- Holds the rotating cutter on a meat grinder's feed screw, and comes off by hand at every wash.
- Datum: the cutter's flat outer face, 33 mm across with an 8.6 mm hole.
- An M8 × 1.25 stud stands 20 mm out from that face, threaded all the way.
- Tightened with about 1.5 Nm by wet, greasy fingers; it turns with the cutter at up to 80 rpm.
- It carries the food's backward thrust on the screw to the cutter.
- It may be dropped on a tiled floor, or knocked loose when stuck.
- Meets food juices and hot washing water; food-safe surface, no plastic.
- 50,000 a year, cheaply.

Knocks and drops rule out a brittle iron, so the nut is ductile iron. It is sand cast with the parting through the wings, which lets the whole outside draw without a core.

The wings span 32 mm: 1.5 Nm then takes about 47 N at each tip. They are 4.2 mm thick with well-rounded rims, for wet fingers, and sit clear of the cutter's face.

The body tapers from 15.5 mm at the seat to 13.5 mm. The seat bears on a full ring round the cutter's 8.6 mm hole. Twelve millimetres of M8 thread is one and a half diameters, ample for a hand-tight joint, and leaves the stud's end showing.

The casting is tumbled and tinned first. Facing, drilling and tapping follow, because tin would otherwise stay in the thread. The thread and the seat are therefore bare and want drying after a wash.

The part in FreeCAD (millimetres):

```python
"""Wing nut."""

import FreeCAD as App
import Part
from FreeCAD import Vector
from math import acos, atan2, cos, radians, sin, tan

LEAN = tan(radians(2))  # draft
EDGE_R = 2
CHAMFER = 0.8
M8 = 8
NUT_D, NUT_H, WING_SPAN, WING_R, WING_T, WING_X = (15.5, 13.5), 12, 32, 6, 4.2, 9


def turned(*outline, corner):
    """A round about X from its outline (x, radius)."""
    start = Vector(outline[0][0], 0, 0)
    points = [Vector(x, 0, radius) for x, radius in outline]
    curves = []
    last = start
    for before, point, after in zip([start] + points, points, points[1:]):
        back = (before - point).normalize()
        ahead = (after - point).normalize()
        inward = (back + ahead).normalize()
        half = back.getAngle(ahead) / 2
        arc_start = point + back * (corner / tan(half))
        arc_middle = point + inward * (corner / sin(half) - corner)
        arc_end = point + ahead * (corner / tan(half))
        curves.append(Part.LineSegment(last, arc_start))
        curves.append(Part.Arc(arc_start, arc_middle, arc_end))
        last = arc_end
    curves.append(Part.LineSegment(last, points[-1]))
    curves.append(Part.LineSegment(points[-1], start))
    profile = Part.Face(Part.Wire([c.toShape() for c in curves]))
    return profile.revolve(Vector(0, 0, 0), Vector(1, 0, 0), 360)


def hull(c1, r1, c2, r2):
    """A face bounded by two circles and their outer tangents."""
    along = c1 - c2
    heading = atan2(along.y, along.x)
    spread = acos((r2 - r1) / along.Length)
    right = Vector(cos(heading - spread), sin(heading - spread), 0)
    left = Vector(cos(heading + spread), sin(heading + spread), 0)
    along.normalize()
    curves = [
        Part.Arc(c1 + right * r1, c1 + along * r1, c1 + left * r1),
        Part.LineSegment(c1 + left * r1, c2 + left * r2),
        Part.Arc(c2 + left * r2, c2 - along * r2, c2 + right * r2),
        Part.LineSegment(c2 + right * r2, c1 + right * r1),
    ]
    return Part.Face(Part.Wire([c.toShape() for c in curves]))


def paddle(outline, thickness):
    """A flat wing with a rounded rim."""
    base = outline.translated(Vector(0, 0, -thickness / 2))
    plate = base.extrude(Vector(0, 0, thickness))
    rim = [e for e in plate.Edges if abs(abs(e.CenterOfMass.z) - thickness / 2) < 1e-6]
    return plate.makeFillet(0.44 * thickness, rim)


def wing_nut_outside():
    outline = hull(
        Vector(WING_X, WING_SPAN / 2 - WING_R, 0),
        WING_R,
        Vector(NUT_H / 2 - 0.5, NUT_D[1] / 2 - 1.5, 0),
        NUT_H / 2 - 1,
    )
    wing = paddle(outline, WING_T)
    wings = [wing, wing.rotated(Vector(0, 0, 0), Vector(1, 0, 0), 180)]
    hub = turned(
        (0, NUT_D[0] / 2),
        (NUT_H, NUT_D[1] / 2),
        (NUT_H + NUT_D[1] / 2 * LEAN, 0),
        corner=CHAMFER,
    )

    def at_wing_root(edge):
        """True for an edge where a wing meets the hub."""
        middle = Part.Vertex(edge.valueAt((edge.FirstParameter + edge.LastParameter) / 2))
        return hub.distToShape(middle)[0] < 1e-3 and any(
            w.distToShape(middle)[0] < 1e-3 for w in wings
        )

    body = hub.fuse(wings[0]).fuse(wings[1])
    return body.makeFillet(EDGE_R, [e for e in body.Edges if at_wing_root(e)])


rod = Part.makeCylinder(M8 / 2, NUT_H + 1, Vector(0, 0, 0), Vector(1, 0, 0))

result = wing_nut_outside().cut(rod)
Part.show(result)
```
